Background: a carriage slides on two parallel ground rods. At each end of its travel, a stop on each rod halts it through a rubber buffer.

Requirements:
- Sits on a hardened rod, 16 h6, at any place along it, and can be reset.
- Backs a rubber ring 32 outside, 17 bore and 6 thick, glued to its face.
- Holds 750 N along the rod, which is half the drive's peak force.
- On one rod it also carries a steel target for an inductive switch, centred 41 from the rod's axis.
- Screw heads on the carriage pass 18.5 from the rod's axis; stay inside that on their side.
- 48 a year, four to a machine.

One ring can do both jobs if the screw that grips the rod is also the switch's target. So I put a single radial M6 thread in it. A short set screw goes in where only grip is needed. Where a switch must see it, an M6 x 30 cap screw stands on the rod, and its head lies 38 to 44 from the axis, centred on 41.

Tightened to about 7 N m, an M6 presses with some 5.8 kN. Friction at its tip and at the bore opposite, at 0.15 each, holds about 1.7 kN against the 750 N asked. That still has to be tried on a hardened rod.

The outside is 34, which backs the 32 rubber fully and stays inside the 18.5 radius. A length of 14 leaves 4 mm on each side of the thread. The bore is 16.05, to slide by hand. It is turned from free-cutting bar, cross-drilled, tapped and blackened.

The part in FreeCAD (millimetres):

```python
"""Stop collar."""

import FreeCAD as App
import Part
from FreeCAD import Vector

X = Vector(1, 0, 0)
ROD_D = 16
COLLAR_D = 34
COLLAR_T = 14

bore = ROD_D / 2 + 0.025
part = Part.makeCylinder(COLLAR_D / 2, COLLAR_T).cut(Part.makeCylinder(bore, COLLAR_T))
part = part.makeChamfer(0.5, [e for e in part.Edges if isinstance(e.Curve, Part.Circle)])

# radial screw hole, run out past the rim
part = part.cut(Part.makeCylinder(6 / 2, COLLAR_D / 2 + 1, Vector(0, 0, COLLAR_T / 2), X))

result = part
Part.show(result)
```
